An intermediate gear is wanted for the roll drive of a robot's hand. It sits between a steel motor pinion of 22 teeth and an aluminium spindle gear of 54 teeth. Both are module 1, 20 degrees, 8 mm wide.

The three axes lie on one straight line. The idler's axis is 25 mm from the pinion and 41 mm from the spindle. It turns on a fixed, hardened 6 mm pin, between two flat faces 9 mm apart.

The hand takes up to 9 N m at 10 rpm, in both directions, and turns without limit. The gears are greased once at assembly and closed in. Quantity: 40 a year.

The centres fix the tooth count: 25 x 2 - 22 = 28 teeth, and 28 + 54 gives the 41 mm on the other side.

At 9 N m the spindle's teeth carry 9 / 0.027 = 333 N. Both neighbours push the idler the same way, so its pin sees twice that, 667 N. Over a bore of 6 x 8.8 mm this is about 13 MPa, at only 19 rpm. Phosphor bronze runs on a hardened pin under that load with grease, so I need neither a bush nor a bearing.

The gear is 8.8 mm wide. That is more than the 8 mm of its neighbours and leaves 0.1 mm on each side between the two faces, which guide it without washers. The bore is reamed to 6.03 mm to turn freely. The blank is turned and its teeth are hobbed; it has no hub, as nothing is fixed to it.

CAD program (build123d, mm):

```python
"""Roll idler."""

from math import acos, cos, degrees, pi, radians, sin, tan
from build123d import *

def polar(r, angle, centre=(0, 0)):
    return centre[0] + r * cos(radians(angle)), centre[1] + r * sin(radians(angle))


RUNNING_BORE = 6.03  # reamed, to turn on a 6 mm dowel
BACKLASH = 0.08  # of each gear, in modules
CASE_FRONT = 90
ROLL_TEETH = (54, 28, 22)
ROLL_GEARS_Z = 81
CENTRE = [(0, 0)]
FLIP = Rot(180, 0, 0)


def toothed(module, teeth, addendum=1):
    """An involute gear of 20 degrees, with a tooth on +x."""
    pitch = module * teeth / 2
    base, root, tip = pitch * cos(radians(20)), pitch - 1.25 * module, pitch + addendum * module
    involute = lambda r: tan(acos(min(base / r, 1))) - acos(min(base / r, 1))
    half = lambda r: degrees((pi / 2 - BACKLASH) / teeth + involute(pitch) - involute(r))
    low, edges = max(base, root), []
    for k in range(teeth):
        on = lambda r, side, tooth=k: polar(r, 360 * tooth / teeth + side * half(r))
        for side in (-1, 1):
            edges.append(Edge.make_three_point_arc(on(low, side), on(pitch, side), on(tip, side)))
            if low > root:
                edges.append(Edge.make_line(on(root, side), on(low, side)))
        edges += [Edge.make_three_point_arc(on(tip, -1), on(tip, 0), on(tip, 1)), Edge.make_line(on(root, 1), on(root, -1, k + 1))]
    return Face(Wire(edges))


def pad(sketch, z0, z1, plane=Plane.XY, mode=Mode.ADD):
    extrude(plane.offset(min(z0, z1)) * sketch, abs(z1 - z0), dir=plane.z_dir, mode=mode)


def holes(d, points, mouth, end, plane=Plane.XY, sink=0):
    """Holes from mouth to end along the plane's normal; sink is the diameter of a 90 degree countersink or lead-in."""
    way = Location() if end > mouth else FLIP
    up = (Align.CENTER, Align.CENTER, Align.MIN)
    with Locations(*[plane.location * Pos(x, y, mouth) * way for x, y in points]):
        Cylinder(d / 2, abs(end - mouth), align=up, mode=Mode.SUBTRACT)
        if sink:
            Cone(sink / 2, d / 2, (sink - d) / 2, align=up, mode=Mode.SUBTRACT)


with BuildPart() as idler:
    pad(toothed(1, ROLL_TEETH[1]), 0, CASE_FRONT - ROLL_GEARS_Z - 0.2)
    holes(RUNNING_BORE, CENTRE, 0, 10)

result = idler.part
```
